We need a seal between the deck of a bench instrument and the shell around it, so that spills and wiping fluid (water, 70% ethanol) stay out of the electronics below. The deck is 210 mm wide. A flat ledge, 4.5 mm wide, runs round the outside of its front and both flanks, with square corners. The shell's edge lies over the ledge, overlapping it by about 4 mm, and leaves a gap of 2 mm, up to 2.2 mm at the front.

Measured from the deck's front wall, the ledge runs back through notches, open at the top, in a sheet-steel rear panel whose front face is at 215.1 mm. The rear needs no seal. The shell comes off for service and must seal again afterwards. It's held by a few screws, so it can't press hard. 2,000 a year.

A gap of 2 to 2.2 mm under a lightly held plastic shell calls for something soft. I take closed-cell silicone sponge, 3 mm thick. The shell squeezes it by about a third, which takes up the uneven gap with little force, and closed cells don't soak up the spill.

The outline follows the ledge: a U, 219 mm wide and 218 mm long, with webs of 4.5 mm. That uses the ledge's full width and is wide enough to cut cleanly with a steel-rule die. One piece leaves no joints at the two front corners, where liquid would find them. The corners have 1 mm radii.

The legs end 213.5 mm behind the deck's front wall, 1.6 mm short of the rear panel, so they stay clear of the edges of its notches. The gasket is glued to the ledge and stays there when the shell comes off.

CAD program (FreeCAD, mm):

```python
"""Deck gasket. It lies on the ledge at z = 0; y runs to the rear, and the deck's front wall is at y = -15.5."""

import FreeCAD as App
import Part
from FreeCAD import Vector

REAR = 199
DECK = 175
DECK_HALF = 105
DECK_GAP = 0.5
LEDGE = 4.5
UNDERSIDE = DECK + 1
NOSE = (-16, UNDERSIDE + 40)


x, y0, y1 = DECK_HALF, NOSE[0] + DECK_GAP, REAR - 1
right = [(x + LEDGE, y0 - LEDGE), (x + LEDGE, y1), (x, y1), (x, y0)]
corners = right + [(-u, v) for u, v in right[::-1]]
outline = Part.makePolygon([Vector(u, v, 0) for u, v in corners + corners[:1]])
gasket = Part.Face(outline).extrude(Vector(0, 0, 3))
upright = [e for e in gasket.Edges if e.BoundBox.ZLength > 1]
gasket = gasket.makeFillet(1, upright)

result = gasket
Part.show(result)
```
